- The gripping face of a robotic hand's palm, removable to reach the servos. Held objects are pressed against it.
- Datum: middle of the palm's base, x to the thumb, y to the back, z to the fingers.
- Seat: a rebate 79.4 wide, z 1.6 to 85, y −16 to −14.4. Behind it are narrow ledges at both sides, 1.4 mm at the bottom and 2 mm at the top.
- Palm's side walls: a 3.4 mm hole in each at y −8, z 65.5.
- The thumb's foot passes through from x 24 to the thumb-side edge, from z 20 up to z 40.5 at x 24, rising to z 50 at the edge.
- The palm's floor has a cable slot 4.8 wide at x −35.5, open to the front, ending in a 5.8 mm hole at y −6.5. Shut the slot, not the hole.
- Spool screws behind reach y −13.6. A circuit board's pins, at x −31 to −12 and z 21 to 27, reach y −13.8, and its two screw heads y −14.
- Load: 50 N pushed on the middle. 20 a year.

A 50 N push over the 80 mm between top and bottom ledges decides this part. Resting on those alone, a flat resin plate 1.6 mm thick would sag about 8 mm (50 × 80³ / (48 × 2500 × 27)), far into the spools. Thickening it inward is impossible with the board's screw heads 0.4 mm behind.

So the stiffness goes outside: four ribs, 3.5 mm wide at the root, run up the face and arch to 6 mm at mid-length. They also give a held object something to rest on. Whether the cover still touches a spool screw, 0.8 mm behind, or the board's pins or screw heads, 0.6 and 0.4 mm behind, at 50 N is to be tested.

It is printed upright, so the ribs carry no supports. The thumb's opening has 0.25 mm of play. A tab behind each side holds a bonded M3 insert for a screw through the palm's wall, which leaves the gripping face free of screws. A tongue 4.5 mm wide fills the cable slot.

CAD program (CadQuery, mm):

```python
"""Palm cover."""

import math
import cadquery as cq

FIT, SNUG = 0.15, 0.1  # a side, between printed pieces that are screwed together; under a screw that draws a thin wall in
PALM_W = 83
PALM_FRONT = -16
PALM_WALL = 1.8
PALM_FLOOR = 3
PALM_IN = PALM_W / 2 - PALM_WALL
COVER_T = 1.6
COVER_Z = (1.6, 85)
COVER_SCREW_Y, COVER_SCREW_Z, COVER_TAB = -8, 65.5, (4.8, 7.5)
RIB_W, RIB_H = 3.6, 6
RIBS = [[(-31.5, 82), (-31.5, 39.5), (-20, 27), (-20, 2.5)], [(-10.5, 82), (-10.5, 2.5)],
        [(10.5, 82), (10.5, 53), (4.5, 45.5), (4.5, 2.5)], [(32.5, 66), (32.5, 54), (19, 43), (19, 2.5)]]
HARNESS_AT, HARNESS_HOLE, HARNESS_SLOT = (-35.5, -6.5), 5.8, 4.8  # the harness is laid in through slots
FOOT_X = 24
FOOT_Z = (20, 40.5, 50)
INSERT_L, GLUE_GAP = 4, 0.2  # cured resin does not melt, so it takes grooved inserts, bonded in with epoxy

COVER_SEATS = [cq.Plane((side * (PALM_IN - SNUG), COVER_SCREW_Y, COVER_SCREW_Z), (0, 1, 0), (side, 0, 0)) for side in (-1, 1)]


def slab(x, y, z):
    size = [abs(b - a) for a, b in (x, y, z)]
    return cq.Workplane("XY").box(*size, centered=False).translate((min(x), min(y), min(z)))


def both(size):
    return (-size / 2, size / 2)


def mouth(seat, d, lead):
    """The lead-in of a hole that runs toward -z."""
    return cq.Workplane(obj=cq.Solid.makeCone(d / 2 + lead, d / 2, lead, seat.origin, seat.zDir * -1))


def insert_hole(seat, thread, depth=INSERT_L + 2, gap=GLUE_GAP):
    d = thread + 1 + gap
    hole = cq.Workplane(seat).circle(d / 2).extrude(-INSERT_L)
    hole = hole.union(cq.Workplane(seat).circle((thread + 0.2) / 2).extrude(-depth))
    return hole.union(mouth(seat, d, 0.2))


def thumb_foot(play):
    """The outline, seen from the front, of the bracket where it passes the cover."""
    side = PALM_W / 2 + 0.4
    return [(FOOT_X - play, FOOT_Z[0] - play), (side, FOOT_Z[0] - play), (side, FOOT_Z[2] + play), (FOOT_X - play, FOOT_Z[1] + play)]


def rib_outline(path, width):
    """The outline of a rib of that width, mitred at its bends."""
    lean = [math.atan2(b[0] - a[0], a[1] - b[1]) for a, b in zip(path, path[1:])]
    half = [(width / 2, width / 2 * math.tan((a + b) / 2)) for a, b in zip([0] + lean, lean + [0])]
    left = [(x - dx, z - dz) for (x, z), (dx, dz) in zip(path, half)]
    right = [(x + dx, z + dz) for (x, z), (dx, dz) in zip(path, half)]
    return left + right[::-1]


def make_rib(path):
    height = RIB_H + 1
    crest = RIB_W - 2 * height * math.tan(math.radians(7))
    rib = (
        cq.Workplane("XZ", origin=(0, PALM_FRONT + 0.5, 0))
        .polyline(rib_outline(path, RIB_W)).close()
        .workplane(offset=height)
        .polyline(rib_outline(path, crest)).close()
        .loft(ruled=True)
    )
    top, bottom = path[0][1], path[-1][1]
    arch = (  # each rib arches from end to end
        cq.Workplane("YZ")
        .moveTo(PALM_FRONT + 0.2, top)
        .threePointArc((PALM_FRONT - RIB_H, (top + bottom) / 2), (PALM_FRONT + 0.2, bottom))
        .lineTo(0, bottom)
        .lineTo(0, top)
        .close()
        .extrude(PALM_W, both=True)
    )
    return rib.intersect(arch)


cover = slab(both(2 * (PALM_IN - FIT)), (PALM_FRONT, PALM_FRONT + COVER_T), (COVER_Z[0] + FIT, COVER_Z[1] - FIT))
cover = cover.faces("<Y").edges().chamfer(0.4)
for path in RIBS:
    cover = cover.union(make_rib(path))
cover = cover.union(
    slab(both(HARNESS_SLOT - 2 * FIT), (PALM_FRONT - HARNESS_AT[1], -HARNESS_HOLE / 2), (0, PALM_FLOOR))
    .translate((*HARNESS_AT, 0))
)  # shuts the harness's slot
cover = cover.cut(cq.Workplane("XZ").polyline(thumb_foot(0.25)).close().extrude(30))
for seat in COVER_SEATS:
    x = seat.origin.x
    cover = cover.union(slab(
        (x, x - math.copysign(COVER_TAB[0], x)),
        (PALM_FRONT + COVER_T, COVER_SCREW_Y + COVER_TAB[1] / 2),
        (COVER_SCREW_Z - COVER_TAB[1] / 2, COVER_SCREW_Z + COVER_TAB[1] / 2),
    ))
    cover = cover.cut(insert_hole(seat, 3))

result = cover
```
